On top of a robot's handlebar post sits a small housing for three keys and a lamp. The user stands in front of the nose. Origin: where post and crossbar cross, in mm.

- Post: 28 diameter, 22 bore, ending 16 above the origin, with a 16 hole across it for the crossbar.
- Crossbar: 15.9 diameter, side to side, with an M3 thread facing rear. Its grips start 22 from the middle.
- Key board: 52 × 24 × 1.6, two screw holes 43 apart, 4 to the rear of its middle. Its switches stand 9.5 tall and must end 0.1 below the housing's top surface.
- A 2 thick face plate closes the top, flush, on double-sided tape 0.1 thick.
- A five-wire lead comes up through the post.
- Keys take 4 N; the 200 N push on the crossbar must not pass through this part.
- Indoors, 10 to 35 °C; 200 a year.

At 200 a year a mould for this shape, with its crossing sockets and slanted top, would not pay. It is printed in PETG, standing on its neck, with support under the head, whose flat underside runs out about 14 mm on either side and only 15° off level, and inside the neck, under the 3.2 mm wide ledge that rests on the post's end.

The top leans 15° towards the nose, so the user sees the keys. It is about 90 × 68 mm, which leaves a broad rim round the board. The neck is 36 mm across at its foot and still under 40 mm at the crossbar, so it clears the grips.

The crossbar's hole is 16.4 mm, looser than the post's, so a push goes into the post first. One M3 screw from the rear, sunk in a 7 mm counterbore, holds housing, post and bar together.

Two posts carry the board with its underside 11.25 mm below the top, which puts the switches 0.15 mm under the surface. That is 0.05 mm deeper than asked, less than a print strays. A recess 2.1 mm deep takes the face plate, and the space below opens into the post for the lead.

CAD program (CadQuery, mm):

```python
"""Pod. Post and crossbar cross at (0, -330, 902); the nose is toward -y and z is up."""

from math import cos, radians, sin
import cadquery as cq

RIGHT = (1, 0, 0)
CLEAR = {3: 3.4, 4: 4.5, 5: 5.5, 6: 6.6}
MAST_Y = -330
MAST_D = 28
MAST_TOP = 918
BAR_Z = 902
BAR_D = 16
POD = cq.Plane((0, MAST_Y + 3, 951), xDir=RIGHT, normal=(0, -sin(radians(15)), cos(radians(15))))  # the pod's top
POD_PLAN = [(0, -35), (29, -23), (45, 10), (31, 30), (0, 33)]
POD_NECK_Z, POD_FLOOR, POD_FACE_T, POD_RIM = 887, 20, 2, 6
KEY_BOARD_DEEP = 11.2
KEY_BOARD_HOLES = [(-21.5, 4), (21.5, 4)]


def rod(plane, d, z0, z1, at=((0, 0),)):
    """A cylinder along the plane's normal at each point."""
    return cq.Workplane(plane).workplane(offset=z0).pushPoints(at).circle(d / 2).extrude(z1 - z0)


def circle_of(pcd, count, first=0):
    return [(pcd / 2 * cos(radians(first + 360 * k / count)), pcd / 2 * sin(radians(first + 360 * k / count))) for k in range(count)]


def egg(plane, half, inset=0, deep=0):
    """A smooth, symmetric plan through the points of its right half, drawn in by inset, deep below the plane."""
    middle = cq.Vector(0, half[2][1])
    ring = [cq.Vector(*p) - middle for p in half + [(-x, y) for x, y in half[-2:0:-1]]]
    points = [middle + p - p.normalized() * inset for p in ring]
    return cq.Workplane(plane).workplane(offset=-deep).spline(points, periodic=True, makeWire=True)


MAST = cq.Plane.named("XY", (0, MAST_Y, 0))
BAR = cq.Plane.named("YZ", (0, MAST_Y, BAR_Z))
SCREW = cq.Plane.named("ZX", (0, MAST_Y, BAR_Z))

neck = cq.Solid.makeLoft([
    egg(MAST, circle_of(36, 8, -90)[:5], deep=-POD_NECK_Z).val(),
    egg(MAST, circle_of(48, 8, -90)[:5], deep=-(MAST_TOP + 20)).val(),
])
head = cq.Solid.makeLoft([
    egg(POD, POD_PLAN, inset, deep).val()
    for deep, inset in ((24, 8), (18, 2), (11, 0), (5, 0.3), (0, 2))
])

pod = (
    cq.Workplane(obj=neck)
    .union(cq.Workplane(obj=head))
    .cut(egg(POD, POD_PLAN, POD_RIM).extrude(-POD_FACE_T - 0.1))
    # room and posts for the key board, sockets for mast and crossbar
    .cut(egg(POD, POD_PLAN, POD_RIM + 3).extrude(-POD_FLOOR))
    .union(rod(POD, 6.5, -POD_FLOOR, -KEY_BOARD_DEEP - 0.05, KEY_BOARD_HOLES))
    .cut(rod(POD, 2.3, -POD_FLOOR, -KEY_BOARD_DEEP, KEY_BOARD_HOLES))
    .cut(rod(MAST, MAST_D + 0.4, POD_NECK_Z, MAST_TOP))
    .cut(rod(MAST, 22, MAST_TOP, MAST_TOP + 3))
    .cut(rod(MAST, 34, MAST_TOP + 3, MAST_TOP + 20))
    .cut(rod(BAR, BAR_D + 0.4, -40, 40))
    .cut(rod(SCREW, CLEAR[3], 0, 30))
    .cut(rod(SCREW, 7, 17, 30))
)

result = pod
```
